This plate joins four rail blocks to the arm of a vertical lift; 60 are needed a year. Take the blocks' common face and the point midway between them as datum. The blocks are 32 mm wide, centred 50 mm to each side and 22 mm up and down, each with four M3 threads, 4 mm deep, at ±12.5 mm across and ±10 mm along. The arm, in front, has M6 threads at ±26 mm, 3 and 19 mm up, and 5 mm dowels at ±12 mm, 19 mm up. Its screws are reached from behind.

At the ends of travel, 20 mm buffers must meet the plate 28 mm above and below the datum; their axes are 14 mm to each side and 1 mm in front of the face. The nut can then push with 2,080 N, 38 mm in front, and the lifted load adds 244 N downward, 108 mm in front. Free room is 68 mm to each side and 14 mm behind.

Blocks, arm and buffers all meet in this plate, so it is milled from aluminium in two set-ups, with both block seats cut in the same one. It is 133 × 88 mm and 10 mm thick.

A 10 mm plate would cover only about half of each buffer's face. Between the blocks it therefore has a rib 8 mm deeper at the back. The rib is 67 mm wide in a gap of 68 mm. Notches 58 mm wide, with 6 mm corner radii, bring the buffers' contact faces to the required height.

The rib also sinks the heads of the arm's M6 screws. At the lower stop, 2,080 N × 37 mm and 244 N × 107 mm make 103 N m; over 44 mm and two rails that loads each block with about 1,170 N, or 293 N for each M3 screw.

The outer counterbores leave only 1 mm to the plate's edge, the price of the narrow room.

CAD program (CadQuery, mm):

```python
"""Carriage plate. The face that meets the blocks is at z = 0, with z forward; y runs up from the plate's lower edge, so the brief's datum lies at y = 44. The notches take the buffers."""

import cadquery as cq


def grid(xs, ys):
    return [(x, y) for x in xs for y in ys]


def both(value, middle=0):
    return middle - value, middle + value


CLEAR = {3: 3.4, 4: 4.5, 5: 5.5, 6: 6.6, 8: 9}
SINK_D = {3: 6, 4: 8, 5: 9.5, 6: 11, 8: 14}
SINK_DEPTH = {3: 3.5, 4: 4.5, 5: 5.5, 6: 6.5, 8: 8.5}
SLIP = 0.02
BOTTOM_T = 12
BASE_Z = 468
DECK_T = 12  # top plate of the drive
DECK_Z = BASE_Z - DECK_T
LIFT_DOWN, LIFT_UP = 278, 70  # to the buffers
BUFFER_GIVE = 4  # until metal meets
RAIL_Y = 50
BLOCK_W = 32
BLOCK_HOLES = grid(both(10), both(12.5))
CARRIAGE_Z = BOTTOM_T + BUFFER_GIVE + LIFT_DOWN
CARRIAGE_W, CARRIAGE_H, CARRIAGE_T, CARRIAGE_R, NOTCH_W = 133, 88, 10, 6, 58
RIB_W, RIB_H = 2 * RAIL_Y - BLOCK_W - 1, 8  # between the blocks the plate is thicker, and meets the buffers
BLOCKS = grid(both(RAIL_Y), both(22, CARRIAGE_H / 2))
CARRIAGE_HOLES = [(x + across, y + along) for x, y in BLOCKS for along, across in BLOCK_HOLES]
ARM_Z = CARRIAGE_Z + 6
ARM_BOLTS = grid(both(26), (41, 57))
ARM_PINS = grid(both(12), [57])
BUFFER_H = 20
TOP_NOTCH_Y = DECK_Z - BUFFER_H - LIFT_UP - CARRIAGE_Z  # the floors of the carriage's notches meet the buffers
LOW_NOTCH_Y = BOTTOM_T + BUFFER_H + LIFT_DOWN - CARRIAGE_Z


def on_carriage(points):
    return [(x, y + ARM_Z - CARRIAGE_Z) for x, y in points]


def notch(y, height):
    return cq.Workplane("XY", origin=(0, y, -RIB_H)).box(
        NOTCH_W, height, RIB_H + CARRIAGE_T, centered=(True, False, False)
    )


rib = cq.Workplane("XY", origin=(0, 0, -RIB_H)).box(RIB_W, CARRIAGE_H, RIB_H, centered=(True, False, False))
arm_bolt_heads = (
    cq.Workplane("XY", origin=(0, 0, -RIB_H))
    .pushPoints(on_carriage(ARM_BOLTS))
    .circle(SINK_D[6] / 2)
    .extrude(RIB_H)
)

plate = (
    cq.Workplane("XY")
    .box(CARRIAGE_W, CARRIAGE_H, CARRIAGE_T, centered=(True, False, False))
    .union(rib)
    .cut(notch(TOP_NOTCH_Y, CARRIAGE_H - TOP_NOTCH_Y))
    .cut(notch(0, LOW_NOTCH_Y))
    .edges("|Z")
    .filter(lambda e: LOW_NOTCH_Y - 1 < e.Center().y < TOP_NOTCH_Y + 1)
    .fillet(CARRIAGE_R)
)
plate = (
    plate.faces(">Z")
    .workplane(origin=(0, 0, 0))
    .pushPoints(CARRIAGE_HOLES)
    .cboreHole(CLEAR[3], SINK_D[3], SINK_DEPTH[3])
    .pushPoints(on_carriage(ARM_BOLTS))
    .hole(CLEAR[6])
    .pushPoints(on_carriage(ARM_PINS))
    .hole(5 + SLIP)
    .cut(arm_bolt_heads)
)

result = plate
```
